We need a foot for the leg ends of an indoor stool. It stands between an aluminium leg and the floor, and must neither mark the floor nor drop out when the stool is lifted or dragged.

The leg's end face is 4 mm above the floor, about 21 mm along the leg and 22 mm across, with its two outer corners rounded to 8 mm radius and the two inner ones sharp. In its middle is a blind socket, 14 mm square at the mouth with 4 mm corner radii. It narrows upwards by 1.5 degrees a side and is at least 25 mm deep. Nothing else can hold the part.

The highest load is 900 N straight down. Four go into each stool, so 200,000 a year.

A part that grips a socket and spares the floor should be elastic and tough, so it is injection-moulded in TPU, pad and plug in one.

The pad is 4 mm thick and 24 mm square, which covers the leg's end with about 1 mm or more to spare along its edges, but only 0.2 mm at the two inner corners. Its outer corners follow the leg's rounding, and a 2 mm radius at the floor helps it slide over carpet. About 370 mm² touch the floor, so 900 N gives 2.4 MPa.

The plug is 20 mm long and 13.8 mm wide, with the socket's own taper, and slips in with 0.1 mm a side. Three barbs hold it. Each is 0.3 mm a side wider than the socket at its level and slopes at 12 degrees, so it goes in more easily than it comes out. The plug is hollow from the top. That keeps its walls about 2 mm thick and lets them give as the barbs enter.

CAD program (CadQuery, mm):

```python
"""Glide."""

from math import radians, tan
import cadquery as cq

DRAFT = 1.5
FOOT_L = 22
FOOT_W = 22
GLIDE_T = 4
LEG_EDGE = 8
PLUG_W, PLUG_L, PLUG_WALL, PLUG_PLAY = 14, 20, 2.5, 0.2
BARBS, BARB_TIGHT, BARB_L, BARB_ANGLE = (4, 9, 14), 0.6, 3, 12  # drawn free


def lean(height, angle=DRAFT):
    return height * tan(radians(angle))


def plug(width, length, z=0, angle=DRAFT):
    plan = cq.Sketch().rect(width, width).vertices().fillet(width / 2 - 3)
    return (
        cq.Workplane("XY", origin=(0, 0, GLIDE_T + z))
        .placeSketch(plan)
        .extrude(length, taper=angle)
    )


glide = (
    cq.Workplane("XY")
    .rect(FOOT_L + 2, FOOT_W + 2)
    .extrude(GLIDE_T)
    .edges("|Z and >X")
    .fillet(LEG_EDGE + 2)
    .edges("|Z and <X")
    .fillet(4)
    .faces("<Z")
    .edges()
    .fillet(2)
)
glide = glide.union(plug(PLUG_W - PLUG_PLAY, PLUG_L))
for z in BARBS:
    glide = glide.union(plug(PLUG_W + BARB_TIGHT - 2 * lean(z), BARB_L, z, BARB_ANGLE))
glide = glide.cut(plug(PLUG_W - 2 * PLUG_WALL, PLUG_L + 2, -1.5, -0.5))  # hollow

# the mouth of the hollow
mouth = PLUG_W / 2 - PLUG_WALL + 0.5
top = GLIDE_T + PLUG_L
glide = glide.edges(
    cq.selectors.BoxSelector(
        (-mouth, -mouth, top - 0.1), (mouth, mouth, top + 0.1), boundingbox=True
    )
).fillet(0.8)

result = glide
```
